- Two upright plates carry a positioner's leaning drum on its pedestal flange; design one that serves both sides. They stand 100 mm apart, evenly about the foot's middle.
- Datum: y forward from the foot's middle, z up from the flange's top.
- Flange: free to stand on from y = −129 to 32.
- Drum: shell 460 mm outside and 10 mm thick, its face falling forward at 45 degrees. At the plates, its underside rises forward at 45 degrees from (−128, 34). It can be slotted.
- Inside it, a 50 mm deck carries the drive. The deck's straight edge runs from (−83, 103) to (−118, 67), and its upper face rises backward from (−83, 103) at 45 degrees.
- A shelf's underside passes through (−66, 202), parallel to the deck. An inner wall starts 17 mm behind that point.
- Cables need the drum's space under the deck.
- Load on the pair: 250 kg up to 471 mm forward, and 170 kg about 200 mm forward.
- 240 a year, indoors.

If the plates stopped at the drum's shell, a 10 mm wall would have to carry the whole overhang. So each cheek runs in through a slot, butts against the deck's edge, lies along its upper face and reaches up to the shelf. Under the deck it stays within the shell's thickness and leaves the cables their room.

The base runs from y = −128 to −8. The narrowest section is 75 mm, beside the deck's upper corner. About its middle the loads make 2,453 × 0.516 + 1,668 × 0.245 = 1,670 N m. Two plates of 20 mm give 2 × 20 × 75²/6 = 37,500 mm³, so the stress is 45 MPa. That is low for S355 and leaves the thickness to stiffness.

The profile is all straight lines, cut flat by laser. It has no bevels or holes, so the same plate fits left and right.

The part in build123d (millimetres):

```python
"""Cheek, drawn flat: x is the brief's y, y is the brief's z, and the thickness runs up from z = 0."""

from math import cos, radians, sin, sqrt
from build123d import *

LEAN = 45  # axis 1, from upright toward the faceplate
TABLE_Y, TABLE_TOP = 250, 710  # axis 2, from the foot's middle; the faceplate's height
CROSSING = 138  # the axes meet this far above the faceplate
DRUM_SETBACK = 570  # from the crossing to the drum's upper edge
WELD_GAP = 0.1  # where one plate stands inside another
HOOD_TOP = 98
FLANGE_T = 20
FLANGE_TOP = HOOD_TOP + FLANGE_T
CHEEK_GAP, CHEEK_T, CHEEK_REAR, CHEEK_FRONT = 100, 20, -128, -8
CHEEK_NOSE_Y, CHEEK_THROAT_Y = 150, 216  # on the drum: each cheek runs in through the shell, over the deck, and leaves the cables room under it
DRUM_D = 460
WINDOW_Z = (-186, -60)  # cable way from the pedestal, between the slots for the cheeks
DECK_T = 50
DECK_TOP = -109
DECK_CHORD_Y = 208
CORE_Z = (-197, -27)
DRUM = Pos(0, TABLE_Y, TABLE_TOP + CROSSING) * Rot(-LEAN, 0, 0) * Pos(0, 0, -DRUM_SETBACK)


def at(frame, x=0, y=0, z=0):
    return (frame * Pos(x, y, z)).position


def side_view(y, z):
    """A point of the drum's frame, as y from the foot's middle and height above the floor."""
    p = at(DRUM, 0, y, z)
    return Vector(p.Y, p.Z)


def slope(angle):
    return Vector(cos(radians(angle)), sin(radians(angle)))


wall, low, top, under = sqrt((DRUM_D / 2) ** 2 - (CHEEK_GAP / 2) ** 2) + WELD_GAP, WINDOW_Z[0] + WELD_GAP, CORE_Z[1], DECK_TOP - DECK_T
inside = [(CHEEK_NOSE_Y, top), (CHEEK_NOSE_Y, DECK_TOP), (DECK_CHORD_Y, DECK_TOP), (DECK_CHORD_Y, under), (CHEEK_THROAT_Y, under - 8), (CHEEK_THROAT_Y, low), (wall, low)]
inside = [side_view(*p) - Vector(0, FLANGE_TOP) for p in inside]
front = inside[0] + slope(-LEAN) * ((CHEEK_FRONT - inside[0].X) / cos(radians(LEAN)))
rear = inside[-1] + slope(90 - LEAN) * ((CHEEK_REAR - inside[-1].X) / sin(radians(LEAN)))
with BuildPart() as cheek:
    with BuildSketch():
        Polygon((CHEEK_REAR, 0), (CHEEK_FRONT, 0), front, *inside, rear, align=None)
    extrude(amount=CHEEK_T)

result = cheek.part
```
